A toy submarine's motor shaft leaves its dry pod here and turns in pool water.

- Shaft: 2 mm, steel, up to 3,700 rpm both ways, up to 0.08 mm off centre.
- Pocket: 6 mm across and 3 mm deep, open toward the water, with a 2.6 mm hole in its floor. A cap with a 2.6 mm hole closes it afterwards.
- Pressure: 8.8 kPa from the water's side, at 0.9 m.
- On half-used cells the stalled motor gives 1.56 mN m. It must still start when the seal has run dry.
- Grease may be packed in at assembly; there is no later service.
- Allow for 0.1 mm of scatter in a small rubber part.
- Number needed: 200,000 a year.

With so weak a motor, drag decides. An O-ring squeezed between shaft and pocket presses hard, so I choose a U-cup with a thin lip, compression moulded in nitrile of 40 Shore A. It opens toward the water, whose pressure helps the lip, and it holds grease.

The lip is 1.5 mm across inside, squeezed 0.25 mm a side by the shaft. After 0.1 mm of scatter and 0.08 mm off centre, 0.07 mm is left. I expect it to bear with about 0.84 N; at 1 mm radius, and with a dry friction as high as 1, that is 0.84 mN m, under the motor's 1.56.

The tight lip sets the hardness. One that strays 0.1 mm to the tight side is squeezed 0.35 mm and bears with about 0.84 x 0.35 / 0.25 = 1.18 N. Dry, that is 1.18 mN m, still under 1.56. In 50 Shore A, of which 40 has about 0.7 times the stiffness, it would be 1.18 / 0.7 = 1.68 mN m, 8% more than the stalled motor gives, and the motor might not start.

The softer lip still seals. Where only 0.07 mm of squeeze is left, it presses on its land of 1.57 mm2 with about 0.84 x 0.07 / 0.25 / 1.57 = 0.15 MPa, against 0.0088 MPa from the water.

The outer rim is squeezed 0.25 mm too, so it seals on the pocket and doesn't turn. The seal is 2.8 mm long in a 3 mm pocket, so the cap doesn't crush it. A small bevel at the lip's end keeps the mould's parting line off the 0.25 mm sealing land.

The model, in build123d:

```python
"""Shaft seal. A U-cup, open to the water and filled with grease. Its lip is squeezed 0.25 a side, against 0.1 that the rubber strays and 0.08 that the shaft stands off centre.

In 40 Shore A it bears on the shaft with 0.84 N: 0.14 mN m of drag, and 0.84 when dry (1.2 if the lip strays 0.1 tight), against 1.6 from the stalled motor on half-used cells.

X runs along the shaft toward the water; the pocket's floor is at x = 20."""

from build123d import *

SHAFT_D = 2
SEAL_R = 3
SEAL_X = 20
SEAL_L = 2.8
SEAL_HEEL, SEAL_HEEL_R, SEAL_WALL, SEAL_RIM_SQUEEZE = 0.8, 1.4, 0.8, 0.25
SEAL_LIP_SQUEEZE, SEAL_LAND, SEAL_BEVEL = 0.25, 0.25, (0.3, 0.15)  # the bevel, along and across, keeps the mould's parting off the sealing land


def outline(points, plane=Plane.XY):
    """A face through corners (u, v), or (u, v, radius) where they are round."""
    face = Face(Wire.make_polygon([(p[0], p[1], 0) for p in points]))
    for u, v, radius in (p for p in points if len(p) > 2):
        face = face.fillet_2d(radius, [face.vertices().sort_by_distance((u, v, 0))[0]])
    return plane * (face if face.normal_at().Z > 0 else -face)


heel, end, lip, rim = SEAL_X + SEAL_HEEL, SEAL_X + SEAL_L, SHAFT_D / 2 - SEAL_LIP_SQUEEZE, SEAL_R + SEAL_RIM_SQUEEZE
land = end - SEAL_BEVEL[0]
with BuildPart() as part:
    revolve(outline([(SEAL_X, SEAL_HEEL_R), (SEAL_X, SEAL_R - 0.25), (SEAL_X + 0.2, SEAL_R - 0.05), (end - 1.2, SEAL_R - 0.05), (end - 0.5, rim), (end, rim), (end, rim - SEAL_WALL),
                     (heel, SEAL_R - SEAL_WALL + 0.05), (heel, SEAL_R - SEAL_WALL - 0.2), (land - SEAL_LAND, lip + SEAL_WALL + 0.05), (end, lip + SEAL_WALL + 0.05), (end, lip + SEAL_BEVEL[1]),
                     (land, lip), (land - SEAL_LAND, lip), (SEAL_X + 0.3, SEAL_HEEL_R)]), Axis.X)

result = part.part
```
